This is a long side rail of a framed, glass-fronted solar leaf that folds against its neighbour. We need 20,000 a year, for outdoor use in salt air.

Measure depth from the sunny face, inset from the outer side face, and length from the rail's middle.
- The rail is 558 mm long outside and meets short rails of the same section at 45 degrees. Corner guards fit a frame 25 mm deep.
- It holds a 4.7 mm laminate whose edge lies at inset 2.5 mm. Lap it by at least 5 mm and leave room for sealant.
- An L-shaped corner key enters each end: arm 28 mm long, 15 mm wide, 6.14 mm over its ribs, centred at depth 15.9 mm and starting 1.2 mm inside the outer faces. The first valley between its ribs is 22 mm from its corner. It must not pull out.
- Two hinge plates lie on the rear face, centred 163 mm either side of the middle. Each has two holes for 3.2 mm rivets, 32 mm apart at inset 15 mm. When a half-open panel is lifted, together they pull toward the outer side face with up to 700 N.

One constant section with a slot, a hollow and a flange calls for an extrusion. I use 6063-T6, mitred, drilled in a jig and anodised against salt, with every wall 1.2 mm.

The slot is 5.6 mm wide, so sealant gets 0.45 mm on each face of the laminate. Its lips reach inset 8.5 mm, which laps the laminate by 6 mm and leaves 1.3 mm at its edge.

Behind the slot is a closed chamber 6.1 mm high, so the key's ribs press in with 0.04 mm of interference. After assembly a 6 mm wide wedge of the chamber's inner wall is pushed 0.8 mm into the key's first valley at each end, and locks it.

The rear flange runs to inset 21 mm. Its four 3.3 mm holes are then centred 6 mm from the free edge, and the rivet tails open in free space beside the chamber. At 175 N a rivet, bearing is 175 / (3.2 x 1.2) = 46 MPa.

The part in CadQuery (millimetres):

```python
"""Flange hinge rail."""

import cadquery as cq

HEIGHT, DEPTH = 558, 25
WALL, LIP = 1.2, 8.5
SLOT, FLANGE = 5.6, 21  # slot for the laminate and rear flange
CHAMBER = 2 * WALL + SLOT  # depth at which the hollow chamber begins
CHAMBER_MIDDLE = (CHAMBER + DEPTH - WALL) / 2
KEY_ARM = 28
KEY_TOOTH = 6
STAKE, STAKE_WIDTH = 0.8, 6  # each rail is staked behind a tooth of both its keys
FLANGE_HOLES = 15  # inset of all holes in the rear flange
RIVET_HOLE = 3.3
HINGE_HOLES = [s * 163 + x for s in (-1, 1) for x in (-16, 16)]  # places along the rail, two for each hinge plate


def rail_profile(length):
    """Straight rail: x along it, y the depth, z the inset."""
    rail = (
        cq.Workplane("YZ", origin=(-length / 2, 0, 0))
        .polyline([(0, 0), (DEPTH, 0), (DEPTH, FLANGE), (DEPTH - WALL, FLANGE), (DEPTH - WALL, LIP),
                   (WALL + SLOT, LIP), (WALL + SLOT, WALL), (WALL, WALL), (WALL, LIP), (0, LIP)])
        .close()
        .moveTo(CHAMBER_MIDDLE, LIP / 2)
        .rect(DEPTH - WALL - CHAMBER, LIP - 2 * WALL)
        .extrude(length)
    )
    rail = rail.edges("|X and (not <Z)").fillet(0.4)
    return rail.edges("|X").edges("<Z").fillet(1)


def stakes(valley, z):
    """Wedges at both ends of the rail, pointing into the chamber from z."""
    wedges = cq.Workplane("XZ", origin=(0, CHAMBER_MIDDLE + STAKE_WIDTH / 2, 0))
    for s in (-1, 1):
        wedges = wedges.polyline(
            [(s * (valley - 1), z), (s * (valley - 1 + STAKE), z - STAKE), (s * (valley + 2.5), z)]
        ).close()
    return wedges.extrude(STAKE_WIDTH)


def make_rail(length, flange_holes):
    """Extruded rail, mitred at both ends: x along it, y the depth, z the inset."""
    mitred = (
        cq.Workplane("XZ", origin=(0, DEPTH + 1, 0))
        .polyline([(-length / 2 - 1, -1), (length / 2 + 1, -1),
                   (length / 2 - FLANGE - 1, FLANGE + 1), (-length / 2 + FLANGE + 1, FLANGE + 1)])
        .close()
        .extrude(DEPTH + 2)
    )
    rail = rail_profile(length).intersect(mitred)

    holes = (
        cq.Workplane("XZ", origin=(0, DEPTH, 0))
        .pushPoints([(x, FLANGE_HOLES) for x in flange_holes])
        .circle(RIVET_HOLE / 2)
        .extrude(WALL)
    )
    rail = rail.cut(holes)

    # a wedge of the chamber's inner wall is pushed in
    valley = length / 2 - WALL - KEY_ARM + KEY_TOOTH
    return rail.union(stakes(valley, LIP - WALL)).cut(stakes(valley, LIP))


result = make_rail(HEIGHT, HINGE_HOLES)
```
